A tension spring takes part of the weight of a vertical slide. This post holds one end of it. The same post is used on the fixed plate and on the slide.

- Both seats are flat faces with an M4 thread; the shallower thread is 7.5 mm deep.
- The spring's line runs 9 mm from each seat.
- The spring has 1.1 mm wire and closed round eyes, 10.8 mm inside.
- Pull: up to 25 N, rising and falling with every stroke. It is square to the slide's post; on the plate's post it leans 4 to 8 degrees toward the free end.
- The eye must not wander along the post, and must go on by hand.
- From the slide's seat to the nearest cover wall is 18 mm.
- 800 a year.

A small round piece with a thread is a bar-lathe job: it comes complete from stainless 303, with no coating for the spring to wear through.

The body is 7 mm across, so the 10.8 mm eye slips over it. A groove 2 mm wide and 4.5 mm across, centred 9 mm from the seat, catches the 1.1 mm wire and keeps the spring on its line. A short head follows, and the post ends at 12 mm, 6 mm short of the cover.

The M4 end is 6 mm long and stays inside the shallower hole. An undercut of 3 mm behind the shoulder lets the body seat flat. It is also the weakest section: 25 N × 10.3 mm / 2.65 mm³ = 97 MPa, even if the shoulder gave no support. There are no spanner flats, so the post is gripped on its plain body to tighten it.

The part in CadQuery (millimetres):

```python
"""Spring post."""

import cadquery as cq

POST_GROOVE = 9
POST_NECK = 4.5


def turned(*profile):
    """Revolves an outline of (diameter, z) points about Z."""
    points = [(0, profile[0][1]), *[(d / 2, z) for d, z in profile], (0, profile[-1][1])]
    return cq.Workplane("XZ").polyline(points).close().revolve(360, (0, 0), (0, 1))


result = turned((3.2, -6), (4, -5.6), (4, -1.3), (3, -1.3), (3, 0), (7, 0), (7, POST_GROOVE - 1), (POST_NECK, POST_GROOVE - 1), (POST_NECK, POST_GROOVE + 1), (7, POST_GROOVE + 1),
                (7, POST_GROOVE + 2.6), (6.2, POST_GROOVE + 3))
```
